One person tilts a loaded welding table with a handwheel. This shaft turns the handwheel's motion into tilt and must hold the load when let go. Distances run along the shaft from the mesh, with the handwheel at the rear.

- Mates with a throated part-wheel: module 2, 96 teeth, 20 degree pressure angle, right-handed, single start, centres 108.3 apart. Its tooth tips lie 10 mm from the shaft's axis and its roots 14.5.
- Rear bearing 15 x 35 x 15.9, from 53.1 to 69, takes thrust both ways.
- Front bearing 15 x 35 x 11, from 56 to 67, floats.
- The shaft goes in from the front, through a 35 mm bore.
- Handwheel hub: bore 12, 24 long, starting at 182, with a 4 mm keyway.
- Load: 4.05 kN thrust, 9.3 N m, and 150 N on a grip centred near 248.
- Greased, near grinding dust. 300 a year.

Holding the load calls for a small lead angle. A 24 mm pitch diameter gives 4.8 degrees, which locks down to a friction of about 0.08. The thread is 44 mm long and 28 mm across its tips, so it passes the 35 mm bore.

I turn the shaft from C45, because the thread can be induction hardened and polished while the core stays tough. The 15 mm journals are ground.

A 19 mm shoulder takes thrust on one side of the rear bearing, and a circlip in a 14.3 mm groove takes it on the other. That groove is the weak section: 150 N x 179 mm = 27 N m bends it to 94 MPa, which C45 bears. Behind it the shaft drops to 14.8 mm, so the bearing slides over freely. The handwheel seat has a keyseat, and an M4 thread in its end for a retaining screw.

The model, in CadQuery:

```python
"""Tilt worm."""

import math
import cadquery as cq

LOCATE = 0.04
MODULE = 2
PRESSURE = 20
WORM_CLEARANCE = 0.4
WORM_PITCH_D, WORM_L = 24, 44
HELIX = math.degrees(math.asin(MODULE / WORM_PITCH_D))  # under 5 degrees
LEAD = math.pi * MODULE / math.cos(math.radians(HELIX))
WORM_JOURNAL = 15
THRUST_W = 15.9
FLOATING_W = 11
WORM_FIT, WORM_NECK_D, WORM_SHANK_D, CENTRE_HOLE = 0.012, 19, 14.8, 3.2  # m5
SHAFT_CIRCLIP = dict(seat=WORM_JOURNAL, groove=14.3, slot=1.6, t=1.5, band=2.4, lug=4.8, gap=3.3)  # DIN 471, heavy type
BLOCK_END = 72
BLOCK_SEAT = 69
THRUST_AT = BLOCK_SEAT - THRUST_W
FLOATING_AT = BLOCK_END - FLOATING_W - 5
WHEEL_AT = 182
WHEEL_HUB_L = 24
WHEEL_BORE = 12
WHEEL_KEY = (4, 4, 18, 2.5)
WHEEL_THREAD = 12
PITCH = {3: 0.5, 4: 0.7, 5: 0.8, 6: 1, 8: 1.25, 10: 1.5, 12: 1.75}


def chamfered(points):
    """An outline in which a third number on a corner is its chamfer."""
    out = []
    for k, p in enumerate(points):
        if len(p) == 2:
            out.append(p)
            continue
        for q in (points[k - 1], points[(k + 1) % len(points)]):
            share = p[2] / math.dist(p[:2], q[:2])
            out.append((p[0] + (q[0] - p[0]) * share, p[1] + (q[1] - p[1]) * share))
    return out


def half_section(points):
    """Half the section of a round piece, as (radius, z)."""
    return cq.Workplane("XZ").polyline(chamfered(points)).close()


def tap_drill_depth(m, depth):
    return depth + 2 * PITCH[m]


def tapped(body, m, depth, z):
    """A blind tapped hole in the top face, with the drilled hole that runs on under it."""
    return (
        body.faces(">Z").workplane(origin=(0, 0, z)).hole(m, depth)
        .faces(">Z").workplane(origin=(0, 0, z)).hole(m - PITCH[m], tap_drill_depth(m, depth))
    )


def keyseat(key, shaft_d, z):
    """The sketch of a key's seat, on the +x side of a shaft along z."""
    plane = cq.Plane(origin=(shaft_d / 2 - key[3], 0, z), xDir=(0, 0, 1), normal=(1, 0, 0))
    return cq.Workplane(plane).slot2D(key[2], key[0])


THROAT_R = WORM_PITCH_D / 2 - MODULE
FLANK = math.tan(math.radians(PRESSURE))


def groove_width(r):
    return LEAD / 2 + 2 * (r - WORM_PITCH_D / 2) * FLANK


WORM_TIP, WORM_ROOT = WORM_PITCH_D / 2 + MODULE, THROAT_R - WORM_CLEARANCE
WORM_END, WORM_TOP, WORM_TURNS = BLOCK_END - 2, WHEEL_AT + WHEEL_HUB_L - 1, math.ceil(WORM_L / 2 / LEAD)
WORM_GROOVE = BLOCK_SEAT
WHEEL_KEY_AT = WHEEL_AT + WHEEL_HUB_L / 2


def worm_section(stock=0):
    """The worm's shaft; stock is what the journals carry before grinding."""
    journal, neck, shank = (WORM_JOURNAL + WORM_FIT) / 2 + stock, WORM_NECK_D / 2, WORM_SHANK_D / 2
    stub, bevel = (WHEEL_BORE - LOCATE) / 2, WORM_TIP - neck
    return [(0, -WORM_END), (journal, -WORM_END, 1 + stock), (journal, -FLOATING_AT), (neck, -FLOATING_AT), (neck, -WORM_L / 2),
            (WORM_TIP, bevel - WORM_L / 2), (WORM_TIP, WORM_L / 2 - bevel), (neck, WORM_L / 2), (neck, THRUST_AT), (journal, THRUST_AT),
            (journal, WORM_GROOVE + 4), (shank, WORM_GROOVE + 6), (shank, WHEEL_AT), (stub, WHEEL_AT), (stub, WORM_TOP, 0.5), (0, WORM_TOP)]


corners = [(r, side * groove_width(r) / 2) for r, side in ((WORM_ROOT, -1), (WORM_TIP + 0.5, -1), (WORM_TIP + 0.5, 1), (WORM_ROOT, 1))]
path = cq.Wire.makeHelix(LEAD, LEAD, WORM_PITCH_D / 2)
groove = half_section(corners).sweep(path, isFrenet=True)

worm = half_section(worm_section()).revolve(360, (0, 0), (0, 1))
for turn in range(-WORM_TURNS, WORM_TURNS + 1):  # a crest faces the sector, at -y
    worm = worm.cut(groove.translate((0, 0, (turn - 0.25) * LEAD)))

circlip_groove = (
    cq.Workplane("XY", origin=(0, 0, WORM_GROOVE))
    .circle(WORM_NECK_D / 2)
    .circle(SHAFT_CIRCLIP["groove"] / 2)
    .extrude(SHAFT_CIRCLIP["slot"])
)
worm = worm.cut(circlip_groove)
worm = worm.cut(keyseat(WHEEL_KEY, WHEEL_BORE, WHEEL_KEY_AT).extrude(WHEEL_BORE))
worm = tapped(worm, 4, WHEEL_THREAD, WORM_TOP)
worm = worm.cut(
    cq.Workplane(obj=cq.Solid.makeCone(CENTRE_HOLE / 2, 0, CENTRE_HOLE / 2 * math.sqrt(3), cq.Vector(0, 0, -WORM_END)))
)

result = worm
```
